- Mounts a grass chute on the round end of a mower's deck, so that it comes off by hand.
- Datum: the axis of that round end; z = 0 at the deck's lower edge; angles from the middle of the outlet.
- The deck's wall has an outer radius of 214 mm and is 104 mm high.
- Its outlet is 176 mm wide and open from z = 0 to 50.
- The wall has M6 threads at ±34 degrees, z = 34, for hand knobs 32 mm across.
- The chute's top sheet meets this part between z = 56 and 63. Its two cheeks meet it at 26 to 27 degrees on either side, down to z = 0.
- Wet clippings and small stones fly through. 150 a year.

To seal without a gasket, the flange has to lie on the deck's wall, so it is a strip rolled to an inner radius of 214 mm. S235 of 2 mm rolls easily and welds well to the chute.

It spans 39 degrees to each side and is 74 mm high. The cut-out repeats the deck's outlet, 176 mm wide and 50 mm high, so no edge stands in the stream of grass. A bridge 24 mm high remains above it and takes the weld of the chute's top. The legs at the sides are about 55 mm wide. They take the cheeks' welds close to the outlet, and leave room for the knobs farther out.

The two 7 mm holes pass the M6 studs with some play, which allows for the spread of a rolled and welded part. The outline and the holes are cut flat by laser before rolling. The laser leaves sharp edges, and a hand meets them as it turns the knobs and takes the chute off. So the outline and the holes are broken by 0.3 mm, on both faces, before the strip is rolled.

The model, in OpenSCAD:

```openscad
// Chute flange, placed as on the mower: the round end's axis is at x = 22, y = -212, the deck's lower edge at z = 94, and the middle of the outlet faces -y.

$fn = 96;

DECK_LOW_Z = 94;
DECK_T = 2;
DECK_R = 214;
DECK_FN = 720; // facets of a full turn of the deck's round end
DECK_END = [22, -212];
OUTLET_W = 176;
OUTLET_Z = 144;
CHUTE_FLANGE_ANGLE = 39;
CHUTE_FLANGE_Z = 168;
KNOB_ANGLE = 34;
KNOB_Z = 128;
EDGE_BREAK = 0.3; // of the cut edges, on both faces
SIDES = [-1, 1]; // toward -x, toward +x
eps = 0.01;

function polar(radius, degrees) = radius * [cos(degrees), sin(degrees)];

function reversed(list) = [for (i = [len(list) - 1 : -1 : 0]) list[i]];

// A cut edge across the sheet, as [radius, offset]: way is -1 to narrow
// toward both faces, 1 to widen; over carries the slopes past the faces.
function broken_edge(way, over) = [
    [DECK_R - over, way * (EDGE_BREAK + over)],
    [DECK_R + EDGE_BREAK, 0],
    [DECK_R + DECK_T - EDGE_BREAK, 0],
    [DECK_R + DECK_T + over, way * (EDGE_BREAK + over)]
];

function side_edge(side, half_angle, way) = [
    for (p = broken_edge(way, 1))
        polar(p[0], side * half_angle - 90) + polar(side * p[1], side * half_angle)
];

// A slice of the round end, about its axis, with its edges square to the rolled sheet.
module deck_sector(half_angle, low, high, way, over = 0) {
    sweep = 2 * (CHUTE_FLANGE_ANGLE + 1);
    edge = broken_edge(way, over);
    intersection() {
        rotate([0, 0, -90 - sweep / 2])
            rotate_extrude(angle = sweep, $fn = DECK_FN)
                polygon(concat(
                    [for (p = edge) [p[0], low - p[1]]],
                    [for (p = reversed(edge)) [p[0], high + p[1]]]
                ));
        translate([0, 0, low - 5])
            linear_extrude(high - low + 10)
                polygon(concat(
                    side_edge(-1, half_angle, way),
                    [polar(1.5 * DECK_R, -90)],
                    reversed(side_edge(1, half_angle, way))
                ));
    }
}

module knob_place(end, radius) {
    translate([0, 0, KNOB_Z])
        rotate([0, 0, end * KNOB_ANGLE - 90])
            rotate([0, 90, 0])
                translate([0, 0, radius])
                    children();
}

module outlet() {
    deck_sector(asin(OUTLET_W / 2 / DECK_R), DECK_LOW_Z - 10, OUTLET_Z, 1, over = 1);
}

module flange() {
    difference() {
        deck_sector(CHUTE_FLANGE_ANGLE, DECK_LOW_Z, CHUTE_FLANGE_Z, -1);
        outlet();
        for (end = SIDES) {
            knob_place(end, DECK_R - DECK_T)
                cylinder(r = 3.5, h = 2 * DECK_T + eps);
            // the same break round the holes, inside and outside
            for (face = [[DECK_R, -1], [DECK_R + DECK_T, 1]])
                knob_place(end, face[0])
                    cylinder(
                        r1 = 3.5 + EDGE_BREAK - face[1] / 2,
                        r2 = 3.5 + EDGE_BREAK + face[1] / 2,
                        h = 1,
                        center = true
                    );
        }
    }
}

translate([DECK_END[0], DECK_END[1], 0])
    flange();
```
